- Shields the spot where cables from a moving axis drop into a slot in the machine's deck, and offers a place to tie one.
- It mounts on the rear face of a 12 mm carrier plate. Datum: the plate's lower edge, below the middle of two M4 threads. These are 28 mm apart and 20 mm above the edge.
- The deck lies 81 mm below the edge. Its slot is 44 mm wide and 18 mm from front to back, centred 5 mm to the left, with its middle 17 mm behind the plate's rear face.
- The tie's place is to be about 25 mm below the edge, and may be tugged with 50 N.
- Indoors. 40 a year.

This is a flat tongue, so I laser it from 3 mm 5052-H32, tumble off the burrs where cables may rub, and anodise it. No bend is needed, since the slot starts behind the plate that it hangs from.

It is 40 mm wide and 73 mm long. 30 mm of that lie against the carrier, with two 4.5 mm holes for the M4 screws, and 43 mm hang below. The lower end stays 38 mm above the deck, so fingers can still guide a cable into the slot.

A third 4.5 mm hole, 24 mm below the carrier's edge, takes a cable tie. A tug of 50 N to the rear bends the tongue most at its screws, 44 mm higher, with 2200 N mm. Beside the two holes 31 mm of width remain, so the stress is 2200/(31 x 3²/6) = 47 MPa and the sheet springs back. The corners have a 2 mm radius.

CAD program (FreeCAD, mm):

```python
"""Cable guard. Tongue under the carrier, in front of the slot where the cables go down.

y = 0 is 50 above the carrier's lower edge, which is at y = -50; the face at z = 3 lies against the carrier.
"""

import FreeCAD as App
import Part
from FreeCAD import Vector

UP = Vector(0, 0, 1)
CLEAR = {3: 3.4, 4: 4.5, 5: 5.5, 6: 6.6}


def grid(xs, ys):
    return [(x, y) for x in xs for y in ys]


def row(count, pitch, middle=0):
    return [middle + (k - (count - 1) / 2) * pitch for k in range(count)]


def at_z(points, z):
    return [Vector(x, y, z) for x, y in points]


GUARD_W = 36
GUARD_Y = (-93, -20)
GUARD_T = 3
GUARD_HOLES, GUARD_TIE = grid(row(2, 28), [-30]), (0, -74)


def bore(shape, points, way, d, depth):
    """Round holes into the face that looks along way."""
    return shape.cut([Part.makeCylinder(d / 2, depth, p, -way) for p in points])


def field(xs, ys, r):
    """A rectangle of a sketch between two xs and two ys, its corners rounded by r."""
    centres = [
        Vector(xs[1] - r, ys[1] - r, 0),
        Vector(xs[0] + r, ys[1] - r, 0),
        Vector(xs[0] + r, ys[0] + r, 0),
        Vector(xs[1] - r, ys[0] + r, 0),
    ]
    arcs = [Part.makeCircle(r, c, UP, 90 * k, 90 * (k + 1)) for k, c in enumerate(centres)]
    edges = []
    for arc, following in zip(arcs, arcs[1:] + arcs[:1]):
        start = arc.valueAt(arc.LastParameter)
        end = following.valueAt(following.FirstParameter)
        edges += [arc, Part.makeLine(start, end)]
    return Part.Face(Part.Wire(edges))


def span(size, middle=0):
    return middle - size / 2, middle + size / 2


plate = field(span(GUARD_W + 4), GUARD_Y, 2).extrude(UP * GUARD_T)
plate = bore(plate, at_z([*GUARD_HOLES, GUARD_TIE], GUARD_T), UP, CLEAR[4], GUARD_T)

result = plate
Part.show(result)
```
